At the inner end of a drone's folding arm, this part joins the tube to its hinge and lets an 8 mm cable through. Along the arm's axis from the bracket's outer face (x outward, z up), the tube, 30 mm outside and 28 mm inside, starts at x = 3; the hinge is a 5.9 mm bush across the arm at x = -9, z = -17, in a fork 30.3 mm wide. Above the fork the bracket's bore is 31 mm, and the arm swings down 90°. When it is up, a 27 × 23 × 1.5 mm rubber ring on a wall at x = -20.6, leaning 9°, must be squeezed. A 3 mm locating pin enters from above at x = 21, held tight elsewhere. At worst, full thrust puts 1.7 kN between tube and hinge. The tube must drain; 3,000 a year, outdoors.

Spigot, hinge ears and sealing face come in one piece, so I mould it in PA6-GF30, pulled along the arm. Both eyes are then reamed in line to 6 mm, and the pin and drain holes are drilled square to them.

The spigot is 27.75 mm across and 30 mm long, for bonding in the tube. Its glued area is about 2,600 mm², so 1.7 kN gives 0.7 MPa in shear. The two ears are 4.8 mm thick at the hinge; on the bush the same load makes 1,700 / (2 × 4.8 × 6) = 30 MPa.

From just inboard of the tube the body tapers by 3.5° a side, to swing clear of the bracket's bore. Its end face leans with the wall and stops 1.15 mm from it, which squeezes the ring by 0.35 mm.

The bore is 22 to 23 mm and ends in a 1 mm rounded lip for the cable to slide over. The pin's hole is 3.1 mm, a slip fit, and a 2 mm hole underneath drains the tube.

The part in build123d (millimetres):

```python
"""Root plug."""

from math import hypot, radians, tan
from build123d import *

DIHEDRAL = 8
DRAFT, FINE_DRAFT = 1, 0.6
DRAIN_D = 2  # lets water out of the tube
TUBE_D = 30
TUBE_FROM = 3
SEAT_AT = -20.6  # the bulkhead
MITRE = DIHEDRAL + DRAFT
PIN_SLIP = 3.1
ROOT_PIN_AT = 21
HINGE_X = -9
HINGE_Z = -17
EYE_BORE = 6
EYE_R = 6.5
EAR_T = 5
EAR_FRONT = -0.5
PLUG_BORE, PLUG_TAPER, PLUG_THROAT, PLUG_LIP, SPIGOT_D, SPIGOT_L, PLUG_DRAIN_AT = 23, 3.5, -15, 1, 27.75, 30, -17.5
ROOT_RING_GAP = 1.15


def slope(angle):
    return tan(radians(angle))


def facet(points, plane=Plane.XY):
    return plane * Face(Wire.make_polygon([Vector(*p) for p in points]))


def shrunk(points, by):
    """An anticlockwise polygon with its sides moved inward, all by one size or each by its own."""
    lines = []
    for k, (a, b) in enumerate(zip(points, points[1:] + points[:1])):
        length = hypot(b[0] - a[0], b[1] - a[1])
        nx, ny = (b[1] - a[1]) / length, (a[0] - b[0]) / length
        lines.append((nx, ny, nx * a[0] + ny * a[1] - (by[k] if isinstance(by, list) else by)))
    return [((c * e - f * b) / (a * e - b * d), (a * f - d * c) / (a * e - b * d)) for (a, b, c), (d, e, f) in zip(lines[-1:] + lines, lines)]


def tapered(points, wide, narrow, draft=DRAFT, plane=Plane.XY):
    """Two sections of a drafted prism: the polygon at height wide, and what is left of it at height narrow."""
    return [facet(points, plane.offset(wide)), facet(shrunk(points, abs(narrow - wide) * slope(draft)), plane.offset(narrow))]


def oblong(x0, x1, y0, y1):
    return [(x0, y0), (x1, y0), (x1, y1), (x0, y1)]


def peg(d, wide, narrow, at=(0, 0), draft=DRAFT, plane=Plane.XY):
    """A drafted round boss or core pin, d across at height wide."""
    h = abs(narrow - wide)
    base = Plane(origin=(*at, wide), z_dir=(0, 0, narrow - wide))
    return plane * Solid.make_cone(d / 2, d / 2 - h * slope(draft), h, base)


def rod(d, start, end, at=(0, 0), plane=Plane.XY):
    return plane * Solid.make_cylinder(d / 2, abs(end - start), Plane(origin=(*at, min(start, end))))


SEAT = Pos(SEAT_AT, 0, 0) * Rot(0, MITRE, 0)  # on the arm: the bulkhead's face, x outward
ALONG_X = Rot(0, 90, 0)
HINGE = Plane(origin=(HINGE_X, 0, HINGE_Z), x_dir=(1, 0, 0), z_dir=(0, 1, 0))
PLUG_FACE = Plane(SEAT * Pos(ROOT_RING_GAP, 0, 0) * ALONG_X)


def plug_core():
    return peg(PLUG_BORE, TUBE_FROM + SPIGOT_L, PLUG_THROAT, draft=0.5, plane=Plane.YZ)


drilled = True

low, back = HINGE_Z - EYE_R, HINGE_X - EYE_R
ear = [(EAR_FRONT, -3), (EAR_FRONT, low - 0.2), (back + 3, low), (back, low + 3), (back - 1, -3.3)]
with BuildPart() as plug:
    add(peg(TUBE_D, EAR_FRONT, SEAT_AT - 4, draft=PLUG_TAPER, plane=Plane.YZ))  # the taper swings clear of the bracket's bore
    split(bisect_by=PLUG_FACE, keep=Keep.TOP)
    add([peg(TUBE_D, EAR_FRONT, TUBE_FROM, plane=Plane.YZ), peg(SPIGOT_D, TUBE_FROM, TUBE_FROM + SPIGOT_L, draft=0.5, plane=Plane.YZ)])
    for s in (1, -1):
        with BuildPart(mode=Mode.PRIVATE) as lug:
            extrude(facet(ear, Plane.XZ), 20, both=True)
            y0, y1 = sorted((s * (TUBE_D / 2 - 0.1), s * (TUBE_D / 2 - 0.1 - EAR_T)))
            loft(tapered(oblong(y0, y1, -30, 0), EAR_FRONT, SEAT_AT, FINE_DRAFT, Plane.YZ), ruled=True, mode=Mode.INTERSECT)
        add(lug.part)
    throat = PLUG_BORE - 2 * (TUBE_FROM + SPIGOT_L - PLUG_THROAT) * slope(0.5)
    add([plug_core(), peg(throat, PLUG_THROAT, SEAT_AT - 4, draft=-DRAFT, plane=Plane.YZ)], mode=Mode.SUBTRACT)
    fillet(plug.faces().filter_by(PLUG_FACE).sort_by(Axis.X)[0].inner_wires()[0].edges(), PLUG_LIP)  # the loom slides over this lip
    if drilled:
        add([rod(EYE_BORE, -20, 20, plane=HINGE), rod(PIN_SLIP, 0, TUBE_D, (ROOT_PIN_AT, 0)), rod(DRAIN_D, -TUBE_D, 0, (PLUG_DRAIN_AT, 0))], mode=Mode.SUBTRACT)

result = plug.part
```
